- Right half of the case round a ball launcher's feeder and electronics. It carries only its sockets' plugs and the motor drive's cover, on which a hand may rest.
- Datum: seam plane x 0, post axis y 0, case underside z 0; y to the rear.
- Steel frame inside: faces at z 4 and z 159, y −92 to 199. M4 screws from below at (30, −70) and (30, 116), from above at (33, 191).
- Board and cables reach x 68; the sweep linkage, behind y 151, reaches down to z 142.8.
- Passing the seam on top: 56 mm tube at y −51, 6 mm shaft at y 15, 70 mm collar at y 110, motor drive's leads at y 153 to 157, out to x 52. The motor itself stands above the case, from z 164, at y 148.5 to 180.5.
- Underneath: plates 64 x 76 at y 0 and 77 x 49 at y 77.
- Left shell's tongue: 2 mm long, 1.1 thick, 1.4 inside the outline.
- Panel parts: M12 supply socket (hole 12.2 mm), 19 x 12.7 switch (opening 19.2 x 13), M16 rear socket (hole 16.27 mm).
- Indoors; visible; 3,000 a year.

The tubes, the collar and the 6 mm shaft stand on the seam plane, so half of each one's opening is in this shell, which comes on sideways after they are fitted.

It is moulded in ABS with 2.5 mm walls and 0.6° of draft from the seam outward, then painted. The side wall stands 72.5 mm out, which leaves 2 mm beyond the cables. At the back the case is only a lip from z 139 up, enough to clear the linkage without making the whole box 54 mm longer.

A rebate 2.2 mm deep round the rim takes the other shell's tongue. At the three screws, seats fill the 1.2 mm that the draft leaves between wall and frame, so that tightening doesn't bend the wall. Supply socket and switch openings lie in the side wall and come straight from the mould. The screw holes and the rear socket's hole lie across the pull, so they are drilled.

The part in FreeCAD (millimetres):

```python
"""Right shell. Here x runs to the rear, y up and z outward from the seam: the brief's y, z and x."""

import math

import FreeCAD as App
import Part
from FreeCAD import Vector

WALL = 2.5  # mouldings
DRAFT, LEAST_DRAFT = 0.6, 0.55
CLEAR = {2.2: 2.5, 2.5: 2.8, 2.9: 3.2, 3: 3.4, 3.5: 3.9, 4: 4.5, 5: 5.5, 6: 6.4}
FLANGE_SIZE = (64, 76)
CASE_H = 163
CASE_HALF = 72.5
CASE_FRONT, CASE_REAR, LIP_REAR, LIP_Z = -142, 151, 205, 139
CAP_AT = (50, 116)
INLET_Y, STIRRER_Y, RISER_Y = -51, 15, 110
PANEL_HOLE = 12.2
SUPPLY_AT, SWITCH_AT, SWITCH_CUT = (-112, 35), (-112, 105), (19.2, 13)
HEAD_SOCKET_AT, HEAD_SOCKET_HOLE = (55, 100), 16.27  # GX16 socket, in a 41/64 inch hole in the rear wall, right of the seam
SWEEP_WINDOW = (150, 180, 58)  # front, rear and half width, under the cover
SOLE_SCREWS, COVER_SCREW = [(30, -70), (30, 116)], (33, 191)
SOLE_Z = 4
DECK_Z = 159
HATCH_FLANGE = (77, 49)
POCKET_R = 33
HELIX_TEETH = 20
HELIX_MODULE = 1
HELIX_ANGLE = 45
PINION_TEETH = 19
GEAR_TEETH = 57
SPUR_MODULE = 1.5
HELIX_D = HELIX_TEETH * HELIX_MODULE / math.cos(math.radians(HELIX_ANGLE))
LAYSHAFT_AT = (STIRRER_Y + HELIX_D, CAP_AT[1])
SPUR_CENTRES = SPUR_MODULE * (PINION_TEETH + GEAR_TEETH) / 2
FEED_AT = (RISER_Y - POCKET_R, LAYSHAFT_AT[1] - math.sqrt(SPUR_CENTRES**2 - (RISER_Y - POCKET_R - LAYSHAFT_AT[0]) ** 2))
ROD_D = 6
INLET_D = 56
RING_FOOT_D = 70


def sin(angle):
    return math.sin(math.radians(angle))


def cos(angle):
    return math.cos(math.radians(angle))


def tan(angle):
    return math.tan(math.radians(angle))


def pin(d, start, end, point, way):
    """A round solid, d across, from start to end along way, measured from point."""
    return Part.makeCylinder(d / 2, end - start, point + way * start, way)


def block(x, y, z, draft=0.0):
    """A block between pairs of sizes, that narrows from the first z to the second by its draft."""
    less = abs(z[1] - z[0]) * tan(draft)
    rims = []
    for k, h in zip((0, less), z):
        corners = [
            Vector(min(x) + k, min(y) + k, h),
            Vector(max(x) - k, min(y) + k, h),
            Vector(max(x) - k, max(y) - k, h),
            Vector(min(x) + k, max(y) - k, h),
        ]
        rims.append(Part.makePolygon(corners + corners[:1]))
    return Part.makeLoft(rims, True, True)


def outline(points, radii, z=0):
    """A wire at height z through square corner points, each rounded by its radius."""
    points = [Vector(x, y, z) for x, y in points]
    arcs = []
    for i, (point, radius) in enumerate(zip(points, radii)):
        back = (points[i - 1] - point).normalize()
        ahead = (points[(i + 1) % len(points)] - point).normalize()
        middle = point + (back + ahead) * (radius * (1 - math.sqrt(0.5)))
        arcs.append((point + back * radius, middle, point + ahead * radius))
    edges = []
    for i, arc in enumerate(arcs):
        edges.append(Part.Arc(*arc).toShape())
        edges.append(Part.LineSegment(arc[2], arcs[(i + 1) % len(arcs)][0]).toShape())
    return Part.Wire(edges)


def case_outline(inset, z=0):
    k = inset
    return outline([(CASE_FRONT + k, k), (CASE_REAR - k, k), (CASE_REAR - k, LIP_Z + k), (LIP_REAR - k, LIP_Z + k), (LIP_REAR - k, CASE_H - k), (CASE_FRONT + k, CASE_H - k)],
                   (10 - k, 20 - k, 1.5 + k, 7 - k, 7 - k, 7 - k), z)


def case_body(inset):
    """Half of the case, less inset all round."""
    height = CASE_HALF - inset
    half = Part.makeLoft([case_outline(inset), case_outline(inset + height * tan(DRAFT), height)], True, True)
    rim = [e for e in half.Edges if e.CenterOfMass.z > height - 0.01]
    return half.makeFillet(5 - inset, rim)


def case_notches():
    """Openings that the two shells share: inlet, stirrer shaft, riser, sweep drive, post flange and hatch."""
    top, (front, rear, half) = CASE_H, SWEEP_WINDOW
    rounds = [pin(d, -5, 3, Vector(y, top, 0), Vector(0, 1, 0)) for y, d in ((INLET_Y, INLET_D + 0.6), (STIRRER_Y, ROD_D + 2), (RISER_Y, RING_FOOT_D + 1))]
    below = [block((y - size[1] / 2 - 2.8, y + size[1] / 2 + 2.8), (-5, 7), (-3, size[0] / 2 + 0.8), 3) for y, size in ((0, FLANGE_SIZE), (FEED_AT[0], HATCH_FLANGE))]
    return [*rounds, block((front, rear), (top - 8, top + 6), (-3, half), 3), *below]


def shell_holes():
    """Places of the screw holes, looking out of the shell."""
    return [(Vector(y, x * tan(DRAFT), x), Vector(0, -1, 0)) for x, y in SOLE_SCREWS] + [(Vector(COVER_SCREW[1], CASE_H, COVER_SCREW[0]), Vector(0, 1, 0))]


HEAD_SOCKET_PLACE = (Vector(CASE_REAR - HEAD_SOCKET_AT[0] * tan(DRAFT), HEAD_SOCKET_AT[1], HEAD_SOCKET_AT[0]), Vector(cos(DRAFT), 0, sin(DRAFT)))


def case_shell(drilled):
    shell = case_body(0).cut(case_body(WALL))
    within = case_body(1)
    for x, y in SOLE_SCREWS:  # seats for the chassis
        seat = block((y - 5, y + 5), (0, SOLE_Z + 0.28), (CASE_HALF - 2, x - 6), LEAST_DRAFT)
        shell = shell.fuse(seat.common(within))
    x, y = COVER_SCREW
    seat = block((y - 5, y + 5), (DECK_Z - 0.18, CASE_H), (CASE_HALF - 2, x - 6), LEAST_DRAFT)
    shell = shell.fuse(seat.common(within)).removeSplitter()
    if drilled:
        for point, way in shell_holes():
            shell = shell.cut(pin(CLEAR[4], -6, 2, point, way))
    return shell


drilled = True

shell = case_shell(drilled)
rebate = Part.Face(case_outline(WALL / 2, -1)).extrude(Vector(0, 0, 3.2))
shell = shell.cut(rebate)  # rebate for the other shell's tongue
for notch in case_notches():
    shell = shell.cut(notch)

panel_z = CASE_HALF - WALL - 1
shell = shell.cut(Part.makeCylinder(PANEL_HOLE / 2, WALL + 1, Vector(*SUPPLY_AT, panel_z)))
switch_corner = Vector(SWITCH_AT[0] - SWITCH_CUT[0] / 2, SWITCH_AT[1] - SWITCH_CUT[1] / 2, panel_z)
shell = shell.cut(Part.makeBox(*SWITCH_CUT, WALL + 1, switch_corner))
if drilled:
    shell = shell.cut(pin(HEAD_SOCKET_HOLE, -4, 1, *HEAD_SOCKET_PLACE))

result = shell.removeSplitter()
Part.show(result)
```
